Under the front right edge of a trailer's plastic deck, this piece locates and carries the thin painted skirt, which weighs about 0.6 kg and is shaken at up to 3 g. From the deck's underside (x to the right of centre, y ahead of the main axle, in mm), two M5 screws with 15 mm washers come up at (179, 433) and (75, 566), 22 mm inside the body's outline, and the skirt's inner face curves round the nose while it slopes outward and down to a crease some 10 to 25 mm below. A neighbour behind ends at y = 345 and another at the centre reaches x = 34; rain and sun-warmed plastic are normal, and 200 are needed a year.

The load is about 20 N, so strength hardly matters. What matters is a face that fits a double-curved skirt and holds it in the right place. At 200 a year that suits sintered PA12, which needs no tool and is tough enough for knocks.

The section is an angle. Its top leg, 2.5 mm thick, is bonded under the deck and runs in to 30 mm inside the outline, which just carries the screws' 15 mm washers. Its outer leg, 2.35 mm thick, follows the skirt's inner face down over the crease, to 26 mm below the deck. It stands back 0.15 mm for the glue. About 350 mm of this lap spreads the load and sets the skirt's line.

The two screw holes are 6 mm, so the M5 screws clamp the cleat as well as the glue does. It runs from x = 36 to y = 350 and leaves gaps to both neighbours.

CAD program (CadQuery, mm):

```python
"""Right nose cleat. x and y are as in the brief; the deck's underside is at z = 409.8."""

import math
import cadquery as cq

WALL, FLAT_WALL = 3, 3.2  # formed ABS; flat floors thin less
GLUE = 0.15  # bond lines
LAP_T = 2.5
PEAK = 0.06  # the plans come to a slight peak at both ends, which is the draft of the half shells
BELT_PLAN = (-92, 160, 601, 233, 3.4, 2.6)
WAIST_Z, WAIST_INSET = 417, 7
CREASE_PLAN = (-145, 160, 622, 241, 3.3, 2.6)
CREASE_Z = (280, 282, 290, 335, 380, 394, 398, 400, 400, 398, 392, 386, 384)  # every 15 degrees from tail to nose
FACET_PLAN = (-147, 160, 636, 235, 3.6, 2.6)
FACET_Z = (228, 228, 228, 230, 236, 250, 275, 325, 355, 366, 365, 361, 360)
SKIRT_PLAN, SKIRT_Z = (-140, 160, 600, 222, 3.6, 2.3), 170
FLANGE_T = 3
FLANGE_GAP = 1
SEAM_SCREW_INSET = 22
SEAM_SCREW_ANGLES = (27, 90, 128, 160)
DECK_Z = WAIST_Z - FLANGE_GAP - FLANGE_T
CLEAT_Z, CLEAT_T, CLEAT_INSET = (384, DECK_Z - FLAT_WALL), 2.5, 30  # angles under the deck, which locate the skirts and carry them on a lap
NOSE_CLEAT_Y = (350, 630)
RADAR_SCREW_X = 26


def ring(plan, z, inset=0):
    """A closed line round the body, as a function of the angle from the tail. z is a height, or a row of heights."""
    tail, widest, nose, half, tail_n, nose_n = plan

    def point(angle):
        s, c = math.sin(math.radians(angle)), math.cos(math.radians(angle))
        n, reach = (tail_n, widest - tail) if c > 0 else (nose_n, nose - widest)
        r = (abs(s) ** n + abs(c) ** n) ** (-1 / n)
        x, height = (half - inset) * r * s, z
        if isinstance(z, tuple):
            last = len(z) - 1
            k, u = divmod(angle * last / 180, 1)
            weights = ((1 - u) ** 3, 3 * u**3 - 6 * u * u + 4, -3 * u**3 + 3 * u * u + 3 * u + 1, u**3)
            height = sum(w * z[last - abs(last - abs(int(k) + i - 1))] for i, w in enumerate(weights)) / 6
        return cq.Vector(x, widest - (reach - inset - PEAK * (math.hypot(x, 6) - 42)) * r * c, height)

    return point


def loop(line):
    """The ring as a closed spline, with its seam on the left flank."""
    points = [line(a) for a in range(-90, 270, 5)]
    spline = cq.Edge.makeSpline(points, periodic=True, parameters=list(range(73)))
    return cq.Wire.assembleEdges([spline])


def plan_face(plan, z, inset=0):
    return cq.Face.makeFromWires(loop(ring(plan, z, inset)))


def bezier(span, u):
    return span[0] * (1 - u) ** 2 + span[1] * (2 * u * (1 - u)) + span[2] * (u * u)


def spans(rows, angle):
    """The upright section at one angle: crowned flanks from ring to ring, and the rounds between them."""
    out = []
    for (low, ease, crown), (high, next_ease, _) in zip(rows, rows[1:]):
        a, b = low(angle), high(angle)
        length, middle = (b - a).Length, (a + b) * 0.5
        if crown:
            middle += (high(angle + 1) - high(angle - 1)).cross(b - a).normalized() * (length**2 / 4 / crown)
        p, q = ease / length, 1 - next_ease / length
        start, half, end = (bezier((a, middle, b), u) for u in (p, (p + q) / 2, q))
        if out:
            out.append((out[-1][2], a, start))
        out.append((start, half * 2 - (start + end) * 0.5, end))
    return out


def on_skin(rows, angle, band, u, depth=0):
    """The point that lies depth under the skin, at the fraction u of one band."""
    before, here, after = (spans(rows, angle + d)[band] for d in (-0.5, 0, 0.5))
    normal = (bezier(after, u) - bezier(before, u)).cross(bezier(here, u + 0.01) - bezier(here, u - 0.01))
    return bezier(here, u) - normal.normalized() * depth


def skin(rows, depth=0):
    """The solid inside a skin. Rows run upward: (ring, ease of its crease, crown radius of the flank above it)."""
    count = 4 * (2 * len(rows) - 3)

    def point(k, angle):
        band = min(k, count - 1) // 4
        p = on_skin(rows, angle, band, k / 4 - band, depth)
        if k in (0, count):  # the end rings stay flat
            p = cq.Vector(p.x, p.y, on_skin(rows, 90, band, k / 4 - band, depth).z)
        return p

    wires = [loop(lambda angle: point(k, angle)) for k in range(count + 1)]
    bands = [cq.Solid.makeLoft(wires[k:k + 5]).Faces()[0] for k in range(0, count, 4)]
    ends = [cq.Face.makeFromWires(wires[0]), cq.Face.makeFromWires(wires[-1])]
    return cq.Solid.makeSolid(cq.Shell.makeShell([ends[0], *bands, ends[1]])).fix()


LOWER = ((ring(SKIRT_PLAN, SKIRT_Z), 0, 0), (ring(FACET_PLAN, FACET_Z), 5, 2500), (ring(CREASE_PLAN, CREASE_Z), 4, 300),
         (ring(BELT_PLAN, DECK_Z + 5, WAIST_INSET + 4), 0, 0))


def zone(x, y, z):
    """A block from three (low, high) pairs."""
    return cq.Workplane("XY", origin=(x[0], y[0], z[0])).box(x[1] - x[0], y[1] - y[0], z[1] - z[0], centered=False)


WIDE = (-300, 300)
LONG = (-200, 700)

SEAM_SCREWS = [ring(BELT_PLAN, 0, SEAM_SCREW_INSET)(a).toTuple()[:2] for a in SEAM_SCREW_ANGLES]


def skirt_cleat(y):
    """An angle that is bonded and screwed under the deck. The skirt is bonded onto it."""
    top = CLEAT_Z[1]
    inside = cq.Solid.extrudeLinear(plan_face(BELT_PLAN, CLEAT_Z[0], CLEAT_INSET), cq.Vector(0, 0, 50))
    under_lap = cq.Workplane(obj=skin(LOWER, WALL + LAP_T)).cut(zone(WIDE, LONG, (top - CLEAT_T, 700)))
    screws = (
        cq.Workplane("XY", origin=(0, 0, top))
        .pushPoints([p for p in SEAM_SCREWS if y[0] < p[1] < y[1]])
        .circle(6 / 2)
        .extrude(-6)
    )
    return (
        zone((RADAR_SCREW_X + 10, WIDE[1]), y, CLEAT_Z)
        .cut(inside)
        .intersect(cq.Workplane(obj=skin(LOWER, WALL + GLUE)))
        .cut(under_lap)
        .cut(screws)
    )


result = skirt_cleat(NOSE_CLEAT_Y)
```
